The hood over a harvester head's valves is open at the front, and this part closes it. Sizes are (x, z) from the fixing thread in the frame's front face, x forward and z up.
- Fixing: one M12 screw at (0, 0), on the centreline.
- A ledge on the front face reaches up to z −29.
- The hood's sides are 276 mm apart outside. From z 228 its roof slopes inward to a flat 198 mm wide at z 264, which ends at x −162.
- The foremost valve's upper corner is at (−49, 165), and its plug's at (−62, 195).
- The tilt link's crossbar swings over the hood's front. It comes no nearer than 340 mm to the tilt pin's axis, at (−318, 46). Two buffer lugs under it reach in over the hood's side edges and come to 330 mm.
- Branches slide over it and strike it.
- It comes off with the hood for service.
- 60 a year.

Branches should slide off, so the front slopes back instead of standing square. I bend one strip of 3 mm S355 twice and weld it to the hood. Two bends give three flats: upright against the frame, steep past the valves, then 24° from level up to the roof.

The bends leave room for dents. A branch's end dents this sheet at about 10 kN (4π × 355 × 3.04² / 4), and the 440 kg head carries 220 J at 1 m/s. With the upper bend's inner corner at (−65, 208), close round the valves, the steep flat would pass about 5 mm from the valve's corner and 3 mm from its plug, and 3 mm takes only 30 J. So the corner is at (−41, 210). That leaves 21 mm to the valve and 22 mm to its plug, and 21 mm takes 216 J at 10.3 kN; so deep a dent also stretches the sheet, and that takes far more than the 4 J still missing. The tilt link's crossbar clears the bend by 15 mm, but its buffer lugs clear the bend's two ends by only 5 mm above and, as their inner edges slant outward, 2 mm beside, so it must not move out further.

I ask the hood's designer to bring the front edges of its sides and sloping roof out to the same line: by 24 mm at this corner, and by nothing where the flat roof ends. Welded parts can be 2 mm out, and then the lugs would strike the hood. So I also ask the tilt link's designer to cut 5 mm off the lugs' inner edges before the hood is fitted, which leaves 7 mm beside the bend.

The strip is 276 mm wide and covers the front edges of the hood's sides. At the top it narrows to meet the sloping roof. A 13.5 mm hole takes the M12 screw with room for the hood's tolerance. The lower edge ends 2 mm above the ledge, and its two corners are cut off.

The model, in OpenSCAD:

```openscad
// Hood nose. Here x is forward, y up and z across; the fixing thread is at (343.2, 680, 0).

$fn = 96;

T3 = 3.04;
T13 = 12.7;
FRONT = 330.5;
NOSE = FRONT + T13;
HOOD_BOLT = [0, 680];
HOOD_HALF = 135;
HOOD_EAVE = 908;
HOOD_TOP = 944;
HOOD_FLAT = 99;
HOOD_R = 6;
HOOD_NOSE = [[181, HOOD_TOP], [302, 890], [NOSE + 0.1, 759], [NOSE + 0.1, 653]];  // the upper bend leaves 21 for dents over the valves, and 2 beside the tilt link's lugs, or 7 once these are trimmed

wide = HOOD_HALF + T3;
taper = (HOOD_TOP - HOOD_EAVE) / (HOOD_TOP - HOOD_NOSE[1][1]) * norm(HOOD_NOSE[1] - HOOD_NOSE[0]);
eps = 1;
bend_steps = 24;

function dir(a) = [cos(a), sin(a)];

// Direction of the leg that starts at point i
function heading(i) =
    let (d = HOOD_NOSE[i + 1] - HOOD_NOSE[i]) atan2(d[1], d[0]);

// Arc round the bend at point i, on the face that lies d outside the path
function bend(i, d) =
    let (
        h = heading(i - 1),
        turn = h - heading(i),
        centre = HOOD_NOSE[i] - HOOD_R * tan(turn / 2) * dir(h) - HOOD_R * dir(h + 90)
    )
    [for (k = [0 : bend_steps]) centre + (HOOD_R + d) * dir(h + 90 - turn * k / bend_steps)];

// One face of the sheet, from the crown to the lip
function skin(d) = concat(
    [HOOD_NOSE[0] + d * dir(heading(0) + 90)],
    bend(1, d),
    bend(2, d),
    [HOOD_NOSE[3] + d * dir(heading(2) + 90)]
);

function reversed(v) = [for (i = [len(v) - 1 : -1 : 0]) v[i]];

// Sheet along the path, its thickness outside
module sheet() {
    linear_extrude(height = 2 * wide, center = true)
        polygon(concat(skin(0), reversed(skin(T3))));
}

// Cuts both sides of leg i to an outline of (along the path from the leg's corner, z)
module trim(i, points) {
    translate(HOOD_NOSE[i])
        rotate([0, 0, heading(i)])
            for (side = [0, 1])
                mirror([0, 0, side])
                    translate([0, T3 + eps, 0])
                        rotate([90, 0, 0])
                            linear_extrude(height = T3 + 2 * eps)
                                polygon(points);
}

module crown_trim() {
    slope = (HOOD_HALF - HOOD_FLAT) / taper;
    outside = HOOD_HALF - 2 + 2 * (T3 + 2);
    trim(0, [
        [-eps, HOOD_FLAT - 2 - eps * slope],
        [taper, HOOD_HALF - 2],
        [taper + 12, outside],
        [-eps, outside]
    ]);
}

module lip_trim() {
    end = norm(HOOD_NOSE[3] - HOOD_NOSE[2]);
    trim(2, [
        [end - 16 - 8, wide + 7],
        [end + 8, wide - 14 - 7],
        [end + 8, wide + 7]
    ]);
}

module hood_nose() {
    difference() {
        sheet();
        crown_trim();
        lip_trim();
        translate([HOOD_NOSE[3][0] - eps, HOOD_BOLT[1], 0])
            rotate([0, 90, 0])
                cylinder(d = 13.5, h = T3 + 2 * eps);
    }
}

hood_nose();
```
